- Keeps spray and dust out of a motor controller where its leads leave the cover.
- The cover has a notch over a flat rubber pad. Measured from the pad: 33.7 mm wide at the bottom, 32.3 mm at the top, 10 mm high.
- Through it pass three AWG14 silicone motor leads, at −6, 0 and 6 mm from the middle, and a pair of thin lamp leads at 13 mm, all 5.5 mm above the pad.
- The leads can be threaded before they are soldered.
- The seal is glued to the cover.
- Up to 8 mm is free along the leads, inside the cover.
- No load except vibration; daily hosing.
- 60,000 a year.

A soft plug can close the notch and five leads at once without precise parts. Closed-cell foam doesn't soak up water and needs little force, so the cover still seats on its pad. The shape is flat, so a steel-rule die cuts outline and holes in one stroke.

The seal is slightly larger than the notch: 34.4 mm wide at the bottom, 33 mm at the top and 10.3 mm high. This squeezes it by about 0.35 mm at each side and 0.3 mm in height. That is only 2 to 3%, too little to hold soft foam against a hose, so glue along the notch's edge keeps it in place. The foot isn't glued to the pad, and foam needs about 25% squeeze to stop water there. So as drawn, the seal lets a hose's water in under it. Once the cover is on, a bead of neutral-cure silicone sealant must go along the foot from outside, and round the lamp pair, which doesn't fill its round hole.

Three 3.4 mm holes fit closely round the motor leads, and one of 2 mm takes the lamp pair. They are closed holes, without slits that could leak, as the leads can be threaded first. At 4 mm thick the foam has some depth along each lead. Its tightness under a hose is to be tested.

The model, in build123d:

```python
"""ESC lead seal. Fills the cover's notch round the leads of motor and lamp."""

import math
from build123d import *

DRAFT = 1.5
ADD = Mode.ADD
CUT = Mode.SUBTRACT


def tan(degrees):
    return math.tan(math.radians(degrees))


def whole(half):
    """A symmetric outline or pattern from its right half."""
    return [*half, *((-x, *rest) for x, *rest in reversed(half))]


def outline(corners, r=0, inset=0, z=0, on=Plane.XY, sides=None):
    """A sketch: a polygon with corners of radius r, set in by inset all round and by sides[k] more after corner k."""
    count, points = len(corners), [Vector(*c[:2]) for c in corners]
    hand = math.copysign(1, sum(points[k - 1].cross(points[k]).Z for k in range(count)))
    ways = [(points[(k + 1) % count] - points[k]).normalized() for k in range(count)]
    starts = [p + Vector(-w.Y, w.X) * hand * (inset + (sides[k] if sides else 0)) for k, (p, w) in enumerate(zip(points, ways))]
    arcs = []
    for k in range(count):
        a, b = ways[k - 1], ways[k]
        corner = starts[k - 1] + a * ((starts[k] - starts[k - 1]).cross(b).Z / a.cross(b).Z)
        radius = corners[k][2] if len(corners[k]) > 2 else r
        radius = radius and max(radius - inset * math.copysign(1, a.cross(b).Z * hand), 0.5)
        half = math.radians(a.get_angle(b)) / 2
        arcs.append((corner - a * radius * math.tan(half), corner + (b - a).normalized() * radius * (1 / math.cos(half) - 1), corner + b * radius * math.tan(half)))
    edges = []
    for k, arc in enumerate(arcs):
        edges += [Edge.make_three_point_arc(*arc)] if (arc[2] - arc[0]).length > 0 else []
        edges.append(Edge.make_line(arc[2], arcs[(k + 1) % count][0]))
    return on.offset(z).location * Face(Wire(edges))


def prism(corners, r, z0, z1, inset=0, draft=DRAFT, on=Plane.XY, mode=ADD):
    """An extrusion from z0 to z1 that narrows by its draft."""
    if not draft:
        return extrude(outline(corners, r, inset, z0, on), z1 - z0, dir=on.z_dir, mode=mode)
    return loft([outline(corners, r, inset, z0, on), outline(corners, r, inset + abs(z1 - z0) * tan(draft), z1, on)], ruled=True, mode=mode)


def turned(profile, spots=((0, 0),), on=Plane.XY, mode=ADD):
    """A profile of (diameter, z) revolved about the plane's normal at each spot."""
    section = Face(Wire.make_polygon([(d / 2, 0, z) for d, z in profile]))
    solid = Solid.revolve(section, 360, Axis.Z)
    return BasePartObject(Part([on.location * Pos(*spot) * solid for spot in spots]), mode=mode)


def pegs(spots, d, z0, z1, draft=DRAFT, on=Plane.XY, mode=ADD):
    """Round bosses or cored holes, d across at z0 and narrowing toward z1."""
    return turned([(0, z0), (d, z0), (d - 2 * abs(z1 - z0) * tan(draft), z1), (0, z1)], spots, on, mode)


def holes(spots, d, z0, z1, on=Plane.XY):
    return pegs(spots, d, z0, z1, 0, on, CUT)


LEAD_SEAL, LEAD_SEAL_T = whole([(17.2, 0, 0.5), (16.5, 10.3, 0.5)]), 4
LEAD_SEAL_HOLES = [(3.4, [(-6, 5.5), (0, 5.5), (6, 5.5)]), (2, [(13, 5.5)])]

with BuildPart() as seal:
    prism(LEAD_SEAL, 0, 0, LEAD_SEAL_T, draft=0)
    for d, spots in LEAD_SEAL_HOLES:
        holes(spots, d, 0, LEAD_SEAL_T)

result = seal.part
```
